We need a coloured, see-through insert for the back of a small drone, ahead of its centre, so that the pilot can tell the nose by day. It closes an opening in the upper shell.

Datum: x from the centre plane, y toward the tail, z from the floor. The opening is an oval centred at y −35.3. Its half outline, as x and distance from that centre, runs (0, −16.15), (6.1, −14.5), (10.3, −9), (11.15, 0), (9.8, 9.2), (5.6, 14.7), (0, 16.15).

A ledge inside it, about 1.4 mm wide, lies on a plane through z 62.1 at the centre, rising toward the tail at 24.6°. The shell's crown passes z 58.1 at y −50, 63.3 at −41, 68.4 at −30 and 71.9 at −18, and the insert should carry that curve on.

It sees sun, handling and parcel knocks, but no working load. Yearly need: 50,000.

Polycarbonate gives a clear amber colour and takes knocks, and a polished mould gives the surface. Plain grades yellow and turn brittle in the sun, so it must be a UV-stabilised one. The outline is 22 mm wide, which leaves 0.15 mm all round in the opening.

The underside is cut on the ledge's inclined plane, so the part sits flat for gluing and the mould can part there. The outer edge, about 2.5 mm high, and the hollow's sides would drag in the mould if they stood straight. Both therefore have 1° of draft, narrowing upward from that plane; this widens the gap at the top by no more than 0.05 mm. Inside a rim 1.3 mm wide, the dome is hollowed to roughly 1.6 mm. A solid dome would be about 4 mm thick in the middle and would sink as it cooled. The outer face follows the shell's crown and stands 0.2 mm above it.

The gate needs a place where its stub does no harm. I cut the front tip back by 0.45 mm to a small flat. The gap there grows to 0.6 mm, so a trimmed stub clears the shell and the polished face stays unmarked.

The model, in CadQuery:

```python
"""Window."""

import math
import cadquery as cq
from cadquery import Vector

WALL = 1.4
DECK = [(-85, 42.5), (-75, 47.5), (-65, 51), (-50, 54.5), (-30, 57), (0, 58), (30, 57), (48, 54.8), (62, 51.5)]  # y, z
SPINE = [(-58, 8, 50), (-55, 11, 54.5), (-50, 14, 58.3), (-41, 16.2, 63.5), (-30, 17.2, 68.7), (-18, 17.7, 72.2), (-5, 18, 74), (10, 18, 74),
         (25, 17.8, 71.7), (38, 16.8, 67.6), (47, 15, 62.6), (53.5, 12, 57), (58.5, 7, 50)]  # y, half width, top
SPINE_SECTION = [(1, 0), (0.86, 0.42), (0.71, 0.77), (0.55, 0.925), (0.3, 0.985)]
WINDOW_Y, WINDOW_SIZE, WINDOW_Z, WINDOW_TILT, WINDOW_LEDGE = -35.3, (22, 32), 62.1, 24.6, 1.3
WINDOW_FLAT = 0.45  # a flat on the window's front tip, where its gate's vestige clears the shell
WINDOW_DRAFT = 1  # degrees on the outer edge and the hollow's sides, which would drag in the mould if they stood straight
WINDOW_SEAT = cq.Plane(cq.Location((0, WINDOW_Y, WINDOW_Z), (WINDOW_TILT, 0, 0)))
WINDOW_FRONT = WINDOW_Y - WINDOW_SIZE[1] / 2 + WINDOW_FLAT


def along(rows, x):
    """The value at x on a smooth curve through rows (x, value)."""
    k = max(0, min(len(rows) - 2, sum(r[0] <= x for r in rows) - 1))
    (x0, a), (x1, b) = rows[k], rows[k + 1]
    (xp, p), (xq, q) = rows[max(k - 1, 0)], rows[min(k + 2, len(rows) - 1)]
    t = (x - x0) / (x1 - x0)
    return a + (b - a) * t * t * (3 - 2 * t) + (x1 - x0) * t * (1 - t) * ((b - p) / (x1 - xp) * (1 - t) - (q - a) / (xq - x0) * t)


def one_more(ring, neighbour):
    """The ring that lies a step beyond an end ring."""
    return [a * 2 - b for a, b in zip(ring, neighbour)]


def flowing(rings, steps=3):
    """Close-set rings on the smooth curves that the given ones steer, from the first to the last."""
    rings, out = [one_more(*rings[:2]), *rings, one_more(rings[-1], rings[-2])], []
    for k in range((len(rings) - 3) * steps + 1):
        i = min(k // steps, len(rings) - 4)
        t = k / steps - i
        w = [(1 - t) ** 3 / 6, (3 * t**3 - 6 * t * t + 4) / 6, (-3 * t**3 + 3 * t * t + 3 * t + 1) / 6, t**3 / 6]
        out.append([a * w[0] + b * w[1] + c * w[2] + d * w[3] for a, b, c, d in zip(*rings[i:i + 4])])
    return out


def skin(rings, wall=0, ends=(0, 0, 1)):
    """A loft steered by closed rings of points, or the room that lies a wall's thickness inside it. Its end faces are square to ends."""
    rings, ends, n = [[Vector(p) for p in r] for r in rings], Vector(ends), len(rings[0])
    if wall:
        way = lambda a, b, c: (c - b).normalized() + (b - a).normalized()
        rows = [one_more(*rings[:2]), *rings, one_more(rings[-1], rings[-2])]
        normals = [[way(r[j - 1], r[j], r[(j + 1) % n]).cross(way(low[j], r[j], high[j])).normalized() for j in range(n)]
                   for low, r, high in zip(rows, rings, rows[2:])]
        k = len(rings) // 2
        middle = sum(rings[k], Vector()) * (1 / n)
        inward = math.copysign(wall, sum(v.dot(middle - p) for p, v in zip(rings[k], normals[k])))
        rings = [[p + v * inward for p, v in zip(r, vs)] for r, vs in zip(rings, normals)]
    for k in (0, -1):
        level = sum(p.dot(ends) for p in rings[k]) / n
        rings[k] = [p + ends * (level - p.dot(ends)) for p in rings[k]]
    wires = [cq.Wire.assembleEdges([cq.Edge.makeSpline(r, periodic=True, parameters=list(range(n + 1)))]) for r in flowing(rings)]
    return cq.Workplane(obj=cq.Solid.makeLoft(wires))


def both_sides(half):
    """A closed ring from its half; the first and the last point lie on x = 0."""
    return half + [(-x, *rest) for x, *rest in half[-2:0:-1]]


def spine(wall=0):
    rings = []
    for y, half, top in SPINE:
        foot = min(along(DECK, y), top - 2.5)
        buried = [(half * a, y, foot - depth) for a, depth in ((0, 8), (0.55, 7.8), (1.02, 6.3), (1.08, 3))]
        rings.append(both_sides([*buried, *((half * a, y, foot + (top - foot) * h) for a, h in SPINE_SECTION), (0, y, top)]))
    return skin(rings, wall, (0, 1, 0))


def seat_height(y):
    """The height of the window's seat at y."""
    return WINDOW_Z + (y - WINDOW_Y) * math.tan(math.radians(WINDOW_TILT))


def window_prism(more):
    """The window's outline, so much wider at its seat, with sides that lean in by their draft above it."""
    a, b = WINDOW_SIZE[0] / 2 + more, WINDOW_SIZE[1] / 2 + more
    half = [(0, -b), (0.55 * a, -0.9 * b), (0.92 * a, -0.56 * b), (a, 0), (0.88 * a, 0.57 * b), (0.5 * a, 0.91 * b), (0, b)]
    outlines = []
    for z in (50, 80):
        lean = lambda y: (z - seat_height(WINDOW_Y + y)) * math.tan(math.radians(WINDOW_DRAFT))
        points = [(x * (1 - lean(y) / a), y * (1 - lean(y) / b)) for x, y in both_sides(half)]
        outlines.append(cq.Workplane("XY", origin=(0, WINDOW_Y, z)).spline(points, periodic=True, makeWire=True).val())
    return cq.Workplane(obj=cq.Solid.makeLoft(outlines, True))


def window_dome():
    tip = (
        cq.Workplane("XY")
        .box(30, 2, 40)
        .translate((0, -1, 10))
        .rotate((0, 0, 0), (1, 0, 0), -WINDOW_DRAFT)
        .translate((0, WINDOW_FRONT, seat_height(WINDOW_FRONT)))
    )
    return spine().translate((0, 0, 0.2)).intersect(window_prism(0).cut(tip))


def window_room():
    return spine(WALL).intersect(window_prism(-WINDOW_LEDGE))


above_seat = cq.Workplane(WINDOW_SEAT).box(80, 80, 40, centered=(True, True, False))

result = window_dome().intersect(above_seat).cut(window_room())
```
